The motor cables of a robot arm rise through the middle of its first axis, past a gearbox running in oil. Design what keeps the oil and the moving parts away from them.

Heights are from the underside of the base's roof, which is 24 mm thick with a 70 H7 bore and three M6 threads on an 88 mm circle underneath. Above it the gearbox output, fixed to the roof, has a 70 mm bore with an O-ring at 27 to 30 mm. Then comes an input shaft with a 74 mm bore, turning at up to 1,080 rpm. At 174 to 182 mm a lip seal for a 70 mm shaft sits in the arm's frame, which turns ±180°.

Three cables pass through, 24, 16 and 16 mm thick, and twist as the arm turns. From below there is free room out to a 190 mm circle. 300 a year.

A fixed pipe does it: it stays with the base while the shaft and the frame turn round it. I turn it in one piece from C45 bar, because the O-ring and the lip seal both need a round, smooth surface, and a welded flange could pull that out of true. Turning alone doesn't finish the lip seal's track, though: it leaves a fine spiral that can carry oil past the lip, and plain C45 is soft enough to wear a groove. So the track, from 170 mm up to the cone at the top, is induction hardened to at least 45 HRC and then plunge-ground to 69.96 mm, Ra 0.2 to 0.8 µm.

The outside is 69.96 mm, which fits the 70 mm bores and leaves 2 mm to the turning shaft. The pipe rises 186 mm, so it ends 4 mm above the seal. The 60 mm bore takes the three cables with room to twist and leaves a wall of 5 mm. Chamfers at both ends of the bore spare the cables. Outside, the top needs more than that, because the pipe comes from below, against the seal's lip: a 0.5 mm chamfer would leave the end 68.96 mm across, where a 70 mm seal needs about 66 mm, and could fold or cut the lip. So that end has a cone 3.5 mm long at 30° to the axis, down to 65.9 mm, with its edges rounded to 1 mm after grinding. It starts 0.5 mm above the seal.

It goes in from below. A flange 104 mm across and 6 mm thick stops against the roof, with three 6.6 mm holes on the 88 mm circle. The part is blackened against rust.

The part in CadQuery (millimetres):

```python
"""Cable pipe."""

import math
import cadquery as cq

CLEAR = 6.6  # ISO 273
SLIP = 0.04
BASE_ROOF = 126
PIPE_D = 70
PIPE_TOP = 312
SEAL_CONE = (3.5, 30, 1)  # the lip seal enters over it: length, angle to the axis, radius of its edges

length = PIPE_TOP - BASE_ROOF
r = (PIPE_D - SLIP) / 2
long, angle, edge = SEAL_CONE
c = 0.5

# The lip seal's track, from 170 up to the cone: induction hardened to at least 45 HRC, then plunge-ground to Ra 0.2 to 0.8
pipe = (
    cq.Workplane("XZ")
    .polyline([
        (52 - c, -6),
        (52, -6 + c),
        (52, -c),
        (52 - c, 0),
        (r, 0),
        (r, length - long),
        (r - long * math.tan(math.radians(angle)), length),
        (30 + c, length),
        (30, length - c),
        (30, -6 + c),
        (30 + c, -6),
    ])
    .close()
    .revolve(360, (0, 0, 0), (0, 1, 0))
    .edges("%CIRCLE")
    .filter(lambda e: e.Center().z > length - long - 0.1 and e.radius() > 32)
    .fillet(edge)
)

holes = (
    cq.Workplane("XY", origin=(0, 0, -6))
    .polarArray(88 / 2, 0, 360, 3)
    .circle(CLEAR / 2)
    .extrude(6)
)

result = pipe.cut(holes)
```
